We need the gear that turns a small drive through a right angle. It spins free at 3,900 rpm on a fixed 2 mm steel pin. Datum: the pin's axis, at the height of the motor's axis.

- Input: a nylon pinion of 9 teeth, module 0.5, 20°, shift 0.5, tip radius 2.95. It lies radially at height 0, from 4.95 to 10.25 mm out. Step 1:2.67, torque here 6.7 N mm.
- Output: a spur wheel of 35 teeth, shift -0.5, tip radius 9.2, on an axis 11.25 mm away, at heights -1.3 to 1.0. Step 1:3.5.
- Below: a rigid thrust ring, 6.6 to 8.6 mm across, at -4.3. A boss of 3.9 mm radius stands round the second axis.
- Above: another gear's back at 3.4.

Greased once; 60,000 a year.

The two steps fix 24 crown teeth and a pinion of 10, moulded as one acetal piece.

The crown teeth stand on a disc of 7.1 mm radius, which clears the neighbouring boss by about 0.25 mm. They run from 5.8 to 7 mm out, and their tips stop at -1.95, so the 35-tooth wheel passes 0.65 mm above them. Their flanks change along the face, as the pinion meets each radius at another pressure angle.

The thrust ring doesn't give, so a tight mesh would jam. The teeth therefore stand back 0.05 mm and are 0.1 mm thinner. The spur pinion is shifted by 0.5, against undercut and to match its wheel. It reaches from the disc to 1.6, beyond the wheel's face.

A slim hub goes on to 3.25 and leaves 0.15 mm to the next gear. The bore is 2.1 mm. Three gates lie in 0.2 mm dimples on the back, 5.4 mm out, where the thrust ring doesn't run.

The part in CadQuery (millimetres):

```python
"""Crown gear. Runs free on the pin; the tooth force holds its back on the thrust ring."""

from math import acos, cos, degrees, pi, radians, sin, tan
import cadquery as cq

DRAFT = 0.6  # mouldings, degrees
LEAN = tan(radians(DRAFT))
LEAD_IN = 0.3
PIN_PLAY = 0.1  # gears on the ground pin
END_PLAY = 0.15
PIN_D = 2
MODULE = 0.5
PRESSURE = radians(20)
ROOT_FLARE = 0.1  # a tooth's foot is this much wider on each side, under its mate's tip


class Gear:
    def __init__(self, teeth, shift, tip_r, root_r, thinned):
        self.teeth = teeth
        self.shift = shift
        self.tip_r = tip_r
        self.root_r = root_r
        self.thinned = thinned


MOTOR_PINION = Gear(9, 0.5, 2.95, 1.8, 0)
PINION = Gear(10, 0.5, 3.2, 1.9, 0)
CROWN_TEETH, CROWN_R = 24, 7.1
CROWN_BACK, CROWN_ROOT = -4.3, -3.1
CROWN_FACE = [(5.8, -1.95), (6.4, -1.95), (7, -2.05)]  # radius and z of the teeth's tips, across the face
CROWN_SET_BACK, CROWN_BACKLASH = 0.05, 0.1  # its teeth stand back from the pinion and are thinned, as the thrust ring doesn't give
THIRD_Z = (3.4, 4.8)
CROWN_TOP = 1.6
CROWN_HUB_D = 3.7
GATES = 3  # pin gates in a ring on each gear's back
CROWN_GATE_R = 5.4
DIMPLE_D, DIMPLE_H = 1.6, 0.2  # the gates' scars lie sunk in these


def polar(r, angle):
    return r * cos(radians(angle)), r * sin(radians(angle))


def post(d, z0, z1):
    """A drafted round boss, d across at its tip z1 and wider at its root z0."""
    height = z1 - z0
    return cq.Solid.makeCone(d / 2 + height * LEAN, d / 2, height, pnt=cq.Vector(0, 0, z0))


def bore(mouth, end, d):
    """A bore along z, open upwards, that one core pin forms: it has a lead-in at its mouth."""
    r = d / 2
    return (
        cq.Workplane("XZ")
        .polyline([(0, mouth), (r + LEAD_IN, mouth), (r, mouth - LEAD_IN), (r, end), (0, end)])
        .close()
        .revolve(360, (0, 0, 0), (0, 1, 0))
    )


def base_r(gear):
    return MODULE * gear.teeth / 2 * cos(PRESSURE)


def half_tooth(gear, r):
    """Half the angle, in radians, that a tooth takes at radius r: an involute, radial under the base circle."""
    thickness = MODULE * (pi / 2 + 2 * gear.shift * tan(PRESSURE)) - gear.thinned
    angle = acos(min(base_r(gear) / r, 1))
    return thickness / (MODULE * gear.teeth) + tan(PRESSURE) - PRESSURE - tan(angle) + angle


def spur(gear, z):
    """An involute spur gear's outline at height z, with a tooth on +x."""
    foot = gear.root_r + ROOT_FLARE
    start = max(foot, base_r(gear))
    radii = [gear.root_r, *[foot] * (foot < start), *[start + (gear.tip_r - start) * (k / 4) ** 2 for k in range(5)]]
    halves = [degrees(half_tooth(gear, r) + ROOT_FLARE / r * (r == gear.root_r)) for r in radii]
    step = 360 / gear.teeth
    outline = cq.Workplane("XY", origin=(0, 0, z))
    for k in range(gear.teeth):
        rising, falling = ([polar(r, step * k + s * half) for r, half in zip(radii, halves)] for s in (-1, 1))
        outline = outline.lineTo(*rising[0]) if k else outline.moveTo(*rising[0])
        for point in rising[1:-4]:
            outline = outline.lineTo(*point)
        outline = (
            outline.threePointArc(rising[-4], rising[-3])
            .threePointArc(rising[-2], rising[-1])
            .lineTo(*falling[-1])
            .threePointArc(falling[-2], falling[-3])
            .threePointArc(falling[-4], falling[-5])
        )
        for point in falling[-6::-1]:
            outline = outline.lineTo(*point)
    return outline.close()


def pinion_teeth(gear, z0, z1):
    """A compound gear's pinion, chamfered at z1, the end that slides into mesh."""
    height = z1 - z0
    tip = gear.tip_r - LEAD_IN
    cone = cq.Solid.makeCone(tip + height, tip, height, pnt=cq.Vector(0, 0, z0))
    return spur(gear, z0).extrude(height).intersect(cq.Workplane(obj=cone))


def dimples(r, back):
    hollow = cq.Solid.makeCone(DIMPLE_D / 2, DIMPLE_D / 2 - DIMPLE_H, DIMPLE_H, pnt=cq.Vector(0, 0, back))
    return cq.Workplane("XY").polarArray(r, 0, 360, GATES).eachpoint(lambda loc: hollow.moved(loc))


def crown_tooth(r, tip):
    """The section of a crown tooth at radius r: that of the rack which the motor pinion meets there."""
    rolling = r * MOTOR_PINION.teeth / CROWN_TEETH
    slope = tan(acos(base_r(MOTOR_PINION) / rolling))
    half = pi * r / CROWN_TEETH - rolling * half_tooth(MOTOR_PINION, rolling) - CROWN_BACKLASH / 2
    side = [(half - (z + CROWN_SET_BACK + rolling) * slope, z) for z in (CROWN_ROOT, tip)]
    points = [*side, *[(-y, z) for y, z in side[::-1]]]
    return cq.Wire.makePolygon([cq.Vector(r, y, z) for y, z in points], close=True)


top = THIRD_Z[0] - END_PLAY
tooth = cq.Solid.makeLoft([crown_tooth(*at) for at in CROWN_FACE], True)
crown_teeth = cq.Workplane("XY").polarArray(0, 0, 360, CROWN_TEETH).eachpoint(lambda loc: tooth.moved(loc))

result = (
    cq.Workplane("XY", origin=(0, 0, CROWN_BACK))
    .circle(CROWN_R)
    .extrude(CROWN_ROOT - CROWN_BACK)
    .union(crown_teeth)
    .union(pinion_teeth(PINION, CROWN_ROOT, CROWN_TOP))
    .union(cq.Workplane(obj=post(CROWN_HUB_D, CROWN_TOP, top)))
    .cut(bore(top, CROWN_BACK, PIN_D + PIN_PLAY))
    .cut(dimples(CROWN_GATE_R, CROWN_BACK))
)
```
